Rear case half for a three-pole 250 A, 690 V breaker, 60,000 a year. Carries inner parts and keeps 50 kA arcs in their poles, with 14 mm creepage between poles. Room 110 x 170 mm. In mm, x from centre, y from mid-length toward line end, z from mounting plate.

Plate: M4 screws (±17.5, ±63). Poles: x 0, ±35. Straps at z 15 cover M8 nuts, 13 x 6.8, at y ±72, 12 N m; strap screws from behind at y 41.5, −59.3, live, under a 0.5 insulating film. Arc chutes: 24.2 wide, y 33–49, then 20.4 to 56.5, from z 5. Transformers: 31 wide, y −50.5 to −33.6, from z 7.5, then 20.5 wide to −58.7, from z 24.3. End walls on the straps: 23.6 wide, y 57.5 to 60 and −60.4 to −59.4. Crossbar: 11 journals at y −5, z 30, lowered in. Mechanism feet: z 34, M3 screws (±13, −26/22). Tray: z 55, screws (±23.1, 9), pegs 2.1 x 2.5 at (±23.5, −22). Cover: z 55, mechanism room out to x ±26.2 and up to y 27.5, tongues 2 x 2.7 at x ±17.5, screws (±17.5, ±71), (±50, ±54.7).

The base must keep fault arcs apart, yet let its contents drop in from the front. I compression mould it from BMC, which doesn't melt beside an arc. The deep rooms have 0.5° of draft so that it leaves the mould.

Chambers 25 mm wide at 35 mm pitch leave 10 mm partitions. A flat joint with the cover would give only 10 mm of creepage across them. A groove 3 mm deep takes the cover's 2.7 mm tongue, which adds 2 x 2.7 mm, making 15.4 mm.

Beside the outer screws at the line end, a flat joint would leave under 3 mm between chamber and screw hole. Two towers, 10 mm high, make gas climb before it reaches the screw.

The centre pole's room for the line strap's loop begins at y 26.5 and runs into the mechanism's room; at y 28 it would leave fins only 0.8 mm thick between the two. The outer poles' loop rooms begin at x ±24.3, and at y 26.5 they would lie under the cover's mechanism room, so a hole of 1.9 x 1 mm on each side would let arc gas through toward the centre pole. They therefore begin at y 28, which closes the hole and still clears the loops' covers at y 28.7. That alone leaves a flat joint only 0.5 mm wide, which arc gas would force. So I ask the cover's designer to end the mechanism room at y 24 wherever it is beyond x ±21; no part of the mechanism reaches farther there. The joint between that room and the outer loop rooms is then 3.3 mm wide at its narrowest.

The nut pockets are 13.3 mm across flats, so the nuts can't turn.  The crossbar's bearings have an 11.25 mm bore and are open to the front, so it can be lowered in.

CAD program (FreeCAD, mm):

```python
"""Base."""

import math

import FreeCAD as App
import Part
from FreeCAD import Vector

WIDTH, LENGTH, PITCH, DRAFT = 107, 165, 35, 0.5
SEAM = 55
SIDE, END, POLES, SIDES = WIDTH / 2, LENGTH / 2, (-PITCH, 0, PITCH), (-1, 1)
RECESS_W = 23.4
RECESS_Y = 62.2
MOUNT_Y, MOUNT_D, MOUNT_BORE, MOUNT_SEAT = 63, 4.5, 8.4, 30  # four M4 pan heads, ISO 7045, on 35 x 126
OVAL_SCREW, EDGE_SCREW = (PITCH / 2, 71, 72), (50, 54.7, 73.5)  # x, y and seat of the middle cover's screws
BAND_Y = 22
BLANK_W = 18
KNOCK_OUT_Z = 45.5
INSULATOR_T = 0.5
FLOOR = 5
ROOM_W = 25
LEDGE = 34
FRAME_SEAT = 28
PILOT = 2.4
SCREW_HOLE = 3.3
THROAT_X = 10.7
THROAT_Y = 49.5
SLOT_X = 11.9
TOWER_Z = 65
PAD_Z = 15
BOLT_Y = 72
LOAD_SEAT = PAD_Z - 4.3
NECK_Y = (-51, -27.5)
LINE_SCREW_Y = 41.5
LOAD_SCREW_Y = -59.3
SCREEN_Y = (33, 34.5)
CUP_X = 15.5
CUP_Y = -33.6
CUP_Z = (7.5, 48)
CROSSBAR = (-5, 30)
JOURNAL_D = 11
FOOT_X = 13
FOOT_Y = (-26, 22)
TRAY_SCREW = (23.1, 9)
TRAY_PEG = (23.5, -22)
PEG_SLOT = 2.7


def mirrored(half):
    """The whole of an outline that is symmetric about x = 0."""
    return half + [(-c[0], *c[1:]) for c in reversed(half)]


def box(x0, x1, y0, y1, r=0):
    return [(x0, y0, r), (x1, y0, r), (x1, y1, r), (x0, y1, r)]


def outline(corners, z=0):
    """A closed wire at height z through (x, y, radius) corners; the radius may be left out."""
    bends = []
    for i, corner in enumerate(corners):
        point = Vector(corner[0], corner[1], z)
        before = Vector(corners[i - 1][0], corners[i - 1][1], z)
        following = corners[(i + 1) % len(corners)]
        after = Vector(following[0], following[1], z)
        r = sum(corner[2:])
        back, ahead = (before - point).normalize(), (after - point).normalize()
        half = back.getAngle(ahead) / 2
        reach = r / math.tan(half)
        middle = point + (back + ahead).normalize() * (r / math.sin(half) - r)
        bends.append((point + back * reach, middle, point + ahead * reach, r))
    edges = []
    for i, (start, middle, end, r) in enumerate(bends):
        edges.append(Part.LineSegment(bends[i - 1][2], start).toShape())
        if r:
            edges.append(Part.Arc(start, middle, end).toShape())
    return Part.Wire(edges)


def inset(corners, distance):
    """The corners of an outline moved inward; sharp corners stay sharp."""
    area = sum(a[0] * b[1] - b[0] * a[1] for a, b in zip(corners, corners[1:] + corners[:1]))
    turn = 1 if area > 0 else -1
    moved = []
    for i, corner in enumerate(corners):
        before, after = corners[i - 1], corners[(i + 1) % len(corners)]
        a = Vector(corner[0] - before[0], corner[1] - before[1], 0).normalize()
        b = Vector(after[0] - corner[0], after[1] - corner[1], 0).normalize()
        n1, n2 = Vector(-a.y, a.x, 0) * turn, Vector(-b.y, b.x, 0) * turn
        shift = (n1 + n2) * (distance / (1 + n1.dot(n2)))
        r = sum(corner[2:])
        if r:
            convex = (a.x * b.y - a.y * b.x) * turn > 0
            r += -distance if convex else distance
        moved.append((corner[0] + shift.x, corner[1] + shift.y, r))
    return moved


def prism(corners, z0, z1, taper=0):
    """A prism from z0 to z1; it narrows toward z1 by the taper."""
    if not taper:
        return Part.Face(outline(corners, z0)).extrude(Vector(0, 0, z1 - z0))
    narrowing = abs(z1 - z0) * math.tan(math.radians(taper))
    return Part.makeLoft([outline(corners, z0), outline(inset(corners, narrowing), z1)], True, True)


def block(x0, x1, y0, y1, z0, z1, r=0, taper=DRAFT):
    return prism(box(x0, x1, y0, y1, r), z0, z1, taper)


def post(x, y, d, z0, z1, taper=DRAFT):
    height, foot = abs(z1 - z0), Vector(x, y, min(z0, z1))
    if not taper:
        return Part.makeCylinder(d / 2, height, foot)
    r0, r1 = d / 2, d / 2 - height * math.tan(math.radians(taper))
    if z1 < z0:
        r0, r1 = r1, r0
    return Part.makeCone(r0, r1, height, foot)


def axle(centre, d, x0, x1):
    return Part.makeCylinder(d / 2, x1 - x0, Vector(x0, *centre), Vector(1, 0, 0))


def slot(x, y, length, width, z0, z1):
    """A slot along x with round ends."""
    r, a = width / 2, (length - width) / 2
    wire = Part.Wire([
        Part.LineSegment(Vector(x - a, y - r, z0), Vector(x + a, y - r, z0)).toShape(),
        Part.Arc(Vector(x + a, y - r, z0), Vector(x + a + r, y, z0), Vector(x + a, y + r, z0)).toShape(),
        Part.LineSegment(Vector(x + a, y + r, z0), Vector(x - a, y + r, z0)).toShape(),
        Part.Arc(Vector(x - a, y + r, z0), Vector(x - a - r, y, z0), Vector(x - a, y - r, z0)).toShape(),
    ])
    return Part.Face(wire).extrude(Vector(0, 0, z1 - z0))


def spun(profile):
    """A round piece from its (radius, z) profile."""
    points = [Vector(r, 0, z) for r, z in profile]
    face = Part.Face(Part.makePolygon(points + points[:1]))
    return face.revolve(Vector(0, 0, 0), Vector(0, 0, 1), 360)


def fused(shapes):
    return shapes[0].multiFuse(shapes[1:]).removeSplitter()


def at_poles(shape):
    return [shape.translated(Vector(x, 0, 0)) for x in POLES]


INSULATOR = mirrored([(12.7, -72, 1), (12.7, -58, 1), (22.3, -58, 1), (22.3, -72, 1), (48, -72, 2), (48, 29, 1), (53, 29), (53, 42), (51.4, 42, 0.5), (51.4, 58, 2)])
BAFFLE_Y, BAFFLE_T, VENT_FLAP_T, BARRIER_Y, BARRIER_T = 57.5, 2, 0.5, -60.4, 1


def end_grooves(z):
    """Slot for a phase barrier and rebate for a terminal shroud, from z to the seam."""
    return [
        block(PITCH / 2 - 1.9, PITCH / 2 + 1.9, 79, 86, z, SEAM),
        block(PITCH / 2 - 2.7, PITCH / 2 + 2.7, 77.7, 80.7, z, SEAM, 1.2),
        block(50.8, 58, 78, 86, z, SEAM),
        block(49.8, 58, 76.8, 80.4, z, SEAM, 1.5),
    ]


def to_both_sides(shapes):
    return shapes + [s.mirror(Vector(0, 0, 0), Vector(1, 0, 0)) for s in shapes]


def to_both_ends(shapes):
    return shapes + [s.mirror(Vector(0, 0, 0), Vector(0, 1, 0)) for s in shapes]


def to_all_corners(shapes):
    return to_both_ends(to_both_sides(shapes))


def towers(more):
    """Walls that rise from the base into the middle cover, between the outer arc chambers and the edge screws"""
    wide, narrow, out, step = PITCH + ROOM_W / 2 - more, PITCH + THROAT_X - more, EDGE_SCREW[0] + more, THROAT_Y - more
    plan = [(wide, 36 - more), (out, 36 - more), (out, RECESS_Y + more), (narrow, RECESS_Y + more), (narrow, step), (wide, step)]
    return [prism([(s * x, y) for x, y in plan], SEAM, TOWER_Z + more, taper=DRAFT) for s in SIDES]


def base_rooms():
    """All that is sunk into the base from the front"""
    angles = [math.radians(60 * i) for i in range(6)]
    pole = to_both_ends([
        block(-RECESS_W / 2, RECESS_W / 2, RECESS_Y, 86, SEAM, PAD_Z),
        block(-THROAT_X, THROAT_X, 40, 64, SEAM, PAD_Z),
        prism([(7.7 * math.cos(a), BOLT_Y + 7.7 * math.sin(a)) for a in angles], PAD_Z, 8, taper=DRAFT),  # holds the M8 nut
        post(0, BOLT_Y, 9, 8, 2.1),
    ])
    for y, thickness in ((BAFFLE_Y, BAFFLE_T + VENT_FLAP_T), (BARRIER_Y, BARRIER_T)):  # slots of the end walls
        pole.append(block(-SLOT_X, SLOT_X, y - 0.1, y + thickness + 0.1, PAD_Z, TOWER_Z, taper=-DRAFT))
    pole += [
        block(-ROOM_W / 2, ROOM_W / 2, SCREEN_Y[0] - 0.5, THROAT_Y, SEAM, FLOOR),  # arc chute
        block(-THROAT_X, THROAT_X, 28, 61.5, SEAM, FLOOR),  # loop of the line strap, clear of the cover's mechanism room
        block(-5, 5, 0, 30, SEAM, FLOOR),  # arm
        block(-8.9, 8.9, -40, -11, SEAM, FLOOR),  # braid
        block(-CUP_X - 0.6, CUP_X + 0.6, NECK_Y[0] - 0.1, CUP_Y + 0.6, SEAM, CUP_Z[0] - 0.2),  # transformer
    ]

    rooms = [
        post(PITCH / 2, MOUNT_Y, MOUNT_BORE, MOUNT_SEAT, SEAM, taper=-DRAFT),
        block(52, 56, BAND_Y - 1.5, BAND_Y + 1.5, SEAM, 46.5),
    ]
    for x, y, seat in (OVAL_SCREW, EDGE_SCREW):
        rooms.append(post(x, y, PILOT + 0.2, SEAM, seat - 33.5))
    rooms = to_both_ends(rooms)
    rooms += [
        post(*EDGE_SCREW[:2], SCREW_HOLE + 0.2, TOWER_Z, SEAM),
        block(26.5, 50, -30, 24, SEAM, FLOOR, 1.5),
        block(PITCH / 2 - 1.3, PITCH / 2 + 1.3, 29, 56, SEAM, SEAM - 3, taper=0),  # groove of the lap joint
        block(52.8, 56, -BLANK_W / 2, BLANK_W / 2, SEAM, KNOCK_OUT_Z),
    ]
    # frame of the mechanism
    frame = block(-1, 20.9, -31.2, 27.2, SEAM, LEDGE)
    rooms.append(frame.cut(post(*TRAY_SCREW, 7.2, SEAM, LEDGE)))
    rooms.append(post(*TRAY_SCREW, PILOT, SEAM, SEAM - 9, taper=0))
    rooms = to_both_sides(rooms)
    rooms += [
        post(*TRAY_PEG, 2.2, SEAM, SEAM - 3, taper=0),  # a hole and a slot locate the tray
        slot(-TRAY_PEG[0], TRAY_PEG[1], PEG_SLOT, 2.2, SEAM, SEAM - 3),
        block(-15.7, 15.7, -15, 17, SEAM, FLOOR),
        block(-THROAT_X, THROAT_X, 26.5, 35, SEAM, FLOOR),  # joins the centre pole's loop room to the mechanism's, without thin fins
        block(-17.8, 17.8, -20.4, 2.5, SEAM, 23),  # lugs of the crossbar
        block(-28, 28, CROSSBAR[0] - 5.9, CROSSBAR[0] + 5.9, SEAM, CROSSBAR[1]),
        axle(CROSSBAR, JOURNAL_D + 0.25, -28, 28),
    ]
    rooms += at_poles(fused(pole))
    return fused(rooms)


base = fused([block(-SIDE, SIDE, -END, END, SEAM, 0, 0.8)] + towers(0))

corner_cuts = end_grooves(0)
corner_cuts.append(block(52.7, 56, BAND_Y - 1.8, BAND_Y + 1.8, 0, 44))  # shallow wire channel
corner_cuts.append(post(PITCH / 2, MOUNT_Y, MOUNT_D, MOUNT_SEAT, 0, taper=-DRAFT))
base = base.cut(fused(to_all_corners(corner_cuts)))

# screws from behind
back_cuts = []
for y in FOOT_Y:
    back_cuts.append(post(FOOT_X, y, 6.4, 0, FRAME_SEAT))
    back_cuts.append(post(FOOT_X, y, 3.4, 0, LEDGE, taper=0))
back_cuts = to_both_sides(back_cuts)
line_screw = spun([(0, 0), (4.5, 0), (4.5, 1), (2.2, 3.3), (2.2, FLOOR), (0, FLOOR)])
back_cuts += at_poles(line_screw.translated(Vector(0, LINE_SCREW_Y, 0)))
back_cuts += at_poles(post(0, LOAD_SCREW_Y, 8.5, 0, LOAD_SEAT))
back_cuts += at_poles(post(0, LOAD_SCREW_Y, 4.5, 0, PAD_Z, taper=0))
insulator_recess = Part.Face(outline(INSULATOR)).makeOffset2D(0.3)
back_cuts.append(insulator_recess.extrude(Vector(0, 0, INSULATOR_T + 0.2)))
base = base.cut(fused(back_cuts))

base = base.cut(base_rooms())

result = base.removeSplitter()
Part.show(result)
```
